Please design the piece that joins a nose roller to the mower and lets it swivel. One side of the roller must stay free, for its cap.

Datum: the ground under the swivel axis. Two bushes with 8.3 mm bores sit at 101.5 to 109.5 and 138 to 146 mm up. A thrust ring, bore 8.2, fills 100 to 101.5 mm. On top, at 152 mm, an M4 screw holds a ring magnet; when the nose is lifted, everything drops 6 mm.

The roller is 82 mm across and 31 wide. Its axis is 41 mm up and trails by 22 mm. Two 608 bearings (8 mm bore) reach 10.5 mm to either side of its middle. An M4 screw and washer hold them on the free side, a second thrust ring (10.5 to 12 mm) on the other. Both thrust rings are welded to the piece, and so carry the load and the screw's clamp.

Load: 50 N down and 30 N sideways at the ground, outdoors. 200,000 a year.

One 8 mm bar can be swivel pin, arm and axle at once, since bushes and bearings both take 8 mm. Bright 304 needs no coating and runs in the bushes as it comes.

Three right-angle bends take it down from the bushes, over the roller and down beside it, then through the bearings. All have a 12 mm radius, so one bending tool does them. The upper bend ends at 100 mm and the lower one 12 mm from the roller's middle, exactly where the straight seats for the thrust rings begin. The bar passes at least 2 mm over the roller's top and more than 4 mm beside it.

The upper bend by the roller is loaded most: 30 N x 88 mm + 50 N x 24 mm = 3.8 N m. Over 50 mm³ that is 76 MPa; 304 yields above 200.

The axle ends 0.5 mm inside the bearing's face, so that the washer clamps the inner ring. Both ends have M4 threads 11 mm deep.

The model, in CadQuery:

```python
"""Caster stem."""

import cadquery as cq

ROLLER_R = 41
TRAIL = 22
STEM_D = 8
STEM_BEND = 12
STEM_SIDE = 24
STEM_KNEE_Z = 88
STEM_TOP = 152
STEM_THREAD = 11


def tapped_hole(d, core, depth):
    """A blind thread going down from z = 0, drilled 2 deeper."""
    return (
        cq.Workplane("XZ")
        .polyline([(0, 0), (d / 2, 0), (d / 2, -depth), (core / 2, -depth), (core / 2, -depth - 1.3), (0, -depth - 2)])
        .close()
        .revolve(360, (0, 0), (0, 1))
    )


def stem_path():
    """Corners of the stem's centre line, from its top to the axle's end."""
    return [
        cq.Vector(0, 0, STEM_TOP),
        cq.Vector(0, 0, STEM_KNEE_Z),
        cq.Vector(TRAIL, STEM_SIDE, STEM_KNEE_Z),
        cq.Vector(TRAIL, STEM_SIDE, ROLLER_R),
        cq.Vector(TRAIL, -10, ROLLER_R),
    ]


path = stem_path()
hole = tapped_hole(4, 3.3, STEM_THREAD)
stem = (
    cq.Workplane("XY", origin=(0, 0, STEM_TOP))
    .circle(STEM_D / 2)
    .sweep(cq.Wire.makePolygon(path).fillet(STEM_BEND))
    .cut(hole.translate(path[0]))
    .cut(hole.rotate((0, 0, 0), (1, 0, 0), 90).translate(path[-1]))
)

result = stem
```
